Two servos face each other and turn one small gear between them, at a robot's hip. Design the piece that joins each servo to the gear. We need eight a year.

Take the servo's output face as datum. It is 28 mm across, with eight M2.5 threads on a 22 mm circle and a centring stub 11.95 mm wide and 1.2 mm high. A ball bearing of 30 mm bore and 4 mm width starts at the same face and must take the gear's side load, 0.55 kN, off the servo. The gear is 10 mm wide and has a hexagonal bore, 10 mm across flats, its corners rounded to about 11.3 mm across; it can be clamped. The twin piece enters it from the other side, and its bearing's near face is 10.5 mm from yours.

Torque is 10 Nm at stall, in both directions. Nothing may stand proud between bearing and gear.

Torque, centring and bearing load all pass through one small piece, so I turn it from 7075, stronger than the usual 6061, and mill the hexagon on its nose.

The flange is the bearing's journal: 29.99 mm in diameter and 4 mm thick, exactly the bearing's width. A 12 mm recess, 1.4 mm deep, centres it on the servo's stub. Four countersunk M2.5 screws hold it; their heads lie flush, so the gear can run close by.

The hexagon is 9.94 mm across flats. That 0.06 mm lets the gear slide on, and clamping takes it up again. It is 5 mm long: two noses fill 10 of the 10.5 mm between the flanges and can't meet. The nose is turned to 11.1 mm first, which takes the hexagon's corners off and keeps them out of the bore's rounded ones. A 6 mm bore runs through the middle.

CAD program (CadQuery, mm):

```python
"""Horn hub. Sits on a hip servo's horn. Its flange runs in the ball bearing, and the gear is clamped on its hexagon."""

import math
import cadquery as cq

LEAD_IN = 0.4
CLEARANCE = {2: 2.4, 2.5: 2.9, 3: 3.4, 4: 4.5, 5: 5.5}
SUNK_HEAD = 2.24  # ISO 10642 head, in screw diameters

HORN_CIRCLE = 22  # the horn's eight tapped holes
HORN_PILOT = 12
HORN_SCREW = 2.5
HEX, HEX_PLAY, HUB_T, HUB_HEX_L, HUB_BORE, HUB_RECESS = 10, 0.06, 4, 5, 6, 1.4
PINION_BEARING_BORE = 30
HUB_D = PINION_BEARING_BORE - 0.01


def turned(*points):
    """Revolves a half section, given as (diameter, z), about z."""
    section = cq.Workplane("XZ").polyline([(d / 2, z) for d, z in points]).close()
    return section.revolve(360, (0, 0), (0, 1))


HUB_BOSS = 11.1  # takes the corners off the hexagon
HUB_OUTSIDE = [(HUB_D, 0), (HUB_D, HUB_T - LEAD_IN), (HUB_D - 2 * LEAD_IN, HUB_T), (HUB_BOSS, HUB_T), (HUB_BOSS, HUB_T + HUB_HEX_L - 1), (HUB_BOSS - 2, HUB_T + HUB_HEX_L)]
HUB_INSIDE = [(HUB_BORE, HUB_RECESS), (HORN_PILOT, HUB_RECESS), (HORN_PILOT, LEAD_IN), (HORN_PILOT + 2 * LEAD_IN, 0)]

flange_top = cq.Workplane("XY", origin=(0, 0, HUB_T))
around_hexagon = (
    flange_top
    .circle(HUB_BOSS)
    .polygon(6, (HEX - HEX_PLAY) / math.cos(math.radians(30)))
    .extrude(HUB_HEX_L)
)

result = (
    turned(*HUB_INSIDE, *HUB_OUTSIDE, (HUB_BORE, HUB_T + HUB_HEX_L))
    .cut(around_hexagon)
    .copyWorkplane(flange_top)
    .polarArray(HORN_CIRCLE / 2, 45, 360, 4)
    .cskHole(CLEARANCE[HORN_SCREW], SUNK_HEAD * HORN_SCREW, 90)
)
```
